First power device in a 650 W supply: it turns mains of 100 to 240 V into pulsating DC.
- Current: 7.2 A rms at 100 V.
- It lies flat against a heat sink at primary potential, held by one M3 screw 16 mm above the circuit board.
- Fins overhang it from 24 mm above the board.
- Along the sink the next device's body starts 13 mm from this one's centre.
- Through-hole soldered in a 1.6 mm board. Mains conductors must keep 2.5 mm apart there, pad to pad; pads are 2.2 mm across.
- Sink up to 105 °C.
- Yearly need: 40,000.

I choose a catalogue GBU bridge, 600 V and 25 A, since a flat moulded body with a screw hole is just what the sink wants. At 7.2 A rms the average current is 6.5 A, and two diodes at just under 0.9 V lose about 11.5 W. The high rating keeps that drop low and leaves margin on a hot sink.

The body is 22 wide and 3.5 thick, and its moulding insulates it from the sink. It reaches 20.5 above the board, below the fins, and its upper corners are cut by 3. Its half width of 11 leaves 2 to the next device. A 3.2 hole at 16 takes the M3 screw.

Four leads stand in a row at 5.08 pitch. With 2.2 pads that leaves 2.9 of board between them, more than the 2.5 asked. They reach 1.2 through the board for soldering.

The model, in OpenSCAD:

```openscad
// Bridge rectifier.

$fn = 96;

M3_HOLE = 3.2;
PCB = 1.6;
PITCH = 2.54;
CHIP_Z = 16;
BRIDGE_T = 3.5;
BRIDGE_W = 22;
BRIDGE_H = CHIP_Z + 2.5;
BRIDGE_Z = 2;
CHAMFER = 3;
LEG_X = 2.6;
LEAD_D = 1.1;
BRIDGE_LEADS = [for (i = [0 : 3]) [LEG_X, (i - 1.5) * 2 * PITCH]];
LEAD_L = PCB + 1.2;
eps = 0.01;

module bridge_profile() {
    w = BRIDGE_W / 2;
    top = BRIDGE_Z + BRIDGE_H;
    polygon([
        [-w, BRIDGE_Z],
        [w, BRIDGE_Z],
        [w, top - CHAMFER],
        [w - CHAMFER, top],
        [-w + CHAMFER, top],
        [-w, top - CHAMFER]
    ]);
}

module bridge() {
    rotate([90, 0, 90])
        linear_extrude(BRIDGE_T)
            difference() {
                bridge_profile();
                translate([0, CHIP_Z]) circle(d = M3_HOLE);
            }
}

// The leads run eps into the body so that they fuse with it.
module leads() {
    for (p = BRIDGE_LEADS)
        translate([p[0], p[1], -LEAD_L])
            cylinder(d = LEAD_D, h = LEAD_L + BRIDGE_Z + eps);
}

union() {
    bridge();
    leads();
}
```
